Under the lift arm of a scrubbing robot, a bearing housing rocks 2° each way about a level fore-and-aft axis so that the squeegee follows a sloping floor, and one support ahead of it and one behind carry that axis (2,000 a year). The axis lies 22 mm below the underside of the arm's 4 mm steel web, midway across its width of 70 mm, with 49 mm of free height; the housing's end faces are 52 mm apart and reach up to 1 mm below the web, and each support holds a flanged polymer bush, 10 mm outside with a 6.5 mm sleeve, whose flange needs the support's near face 2.5 mm from the housing. If the squeegee catches, one support may take 714 N along the axis and 1,090 N up or down, in detergent spray.

The bush's 6.5 mm sleeve allows a 6 mm plate, so the lug is laser-cut from 6 mm S235 and needs no boss.

The load along the axis bends it most: 714 N × 22 mm = 15.7 N m at the web. The lug is therefore 44 mm wide there, which gives about 60 N/mm², and the vertical load adds 4. It narrows to 24 mm at the foot, with 8 mm of steel left under the finished hole.

A tab 20 mm wide and 4 mm high stands in a slot in the arm's web. It sets the position for welding and ends flush on top. The far face takes a 3 mm fillet over its full width. On the near face the housing is in the way, so the fillet runs only along the outer 10 mm at each side. With a lever of 6 mm, those two runs carry the 15.7 N m at about 62 N/mm², and their half of the vertical load adds 13.

Welding would pull two finished holes out of line, and at 10 mm they would leave a reamer nothing to straighten. The bush holes are therefore cut at 9 mm. After welding, both are bored in line to 9.8 mm, which trues a hole that lies up to 0.4 mm off, and then reamed to 10 mm. The steel is then powder coated against the spray, with the holes plugged: a coat of 0.07 mm would narrow them by 0.14 mm and keep the bushes out.

The part in build123d (millimetres):

```python
"""Roll lug, centred on y = 0: x runs across the robot, y rearward and z up from the floor; the underside of the arm's web is at z = 118."""

import math
from build123d import *

ADD = Mode.ADD
CUT = Mode.SUBTRACT
LUG = 6
TAB = 20
PILOT_D = 9  # after welding, bored in line and reamed to 10 through both lugs, for the bushes
ARM = 4
ARM_Z = 118
ROLL_Z = 96


def across(y):
    """Sketch in x, z at y; it extrudes forward."""
    return Plane.XZ.offset(-y)


def symmetric(half):
    return [*half, *[(-a, *rest) for a, *rest in reversed(half)]]


def outline(points, radius=0):
    """A polygon with round corners; a third number is that corner's own radius."""
    flat = [tuple(p)[:2] for p in points]
    turn = sum(a[0] * b[1] - b[0] * a[1] for a, b in zip(flat, flat[1:] + flat[:1]))
    with BuildSketch(mode=Mode.PRIVATE) as sketch:
        Polygon(*(flat if turn > 0 else flat[::-1]), align=None)
        for p in points:
            if r := (p[2] if len(p) > 2 else radius):
                fillet(sketch.vertices().sort_by_distance((p[0], p[1], 0))[0], r)
    return sketch.sketch


def rectangle(u0, u1, v0, v1, radius=0):
    return outline([(u0, v0), (u1, v0), (u1, v1), (u0, v1)], radius)


def pad(plane, sketch, depth, mode=ADD, taper=0):
    """Extrudes a sketch from a plane; with taper it narrows as it goes."""
    return extrude(plane * sketch, abs(depth), dir=plane.z_dir * math.copysign(1, depth), taper=taper, mode=mode)


def drill(seats, d, depth, start=0):
    """Round holes along each seat's axis, from start to depth below the seat."""
    add([s * Pos(0, 0, -depth) * Solid.make_cylinder(d / 2, depth - start) for s in seats], mode=CUT)


def holes(plane, points, d, depth):
    drill([plane.location * Pos(u, v, depth) for u, v in points], d, depth)


def tab(u, v0, v1, width=TAB):
    return rectangle(u - width / 2, u + width / 2, v0, v1)


with BuildPart() as lug:
    pad(across(LUG / 2), outline(symmetric([(22, ARM_Z), (12, ROLL_Z - 13, 10)])) + tab(0, ARM_Z, ARM_Z + ARM), LUG)
    holes(across(LUG / 2), [(0, ROLL_Z)], PILOT_D, LUG)

result = lug.part
```
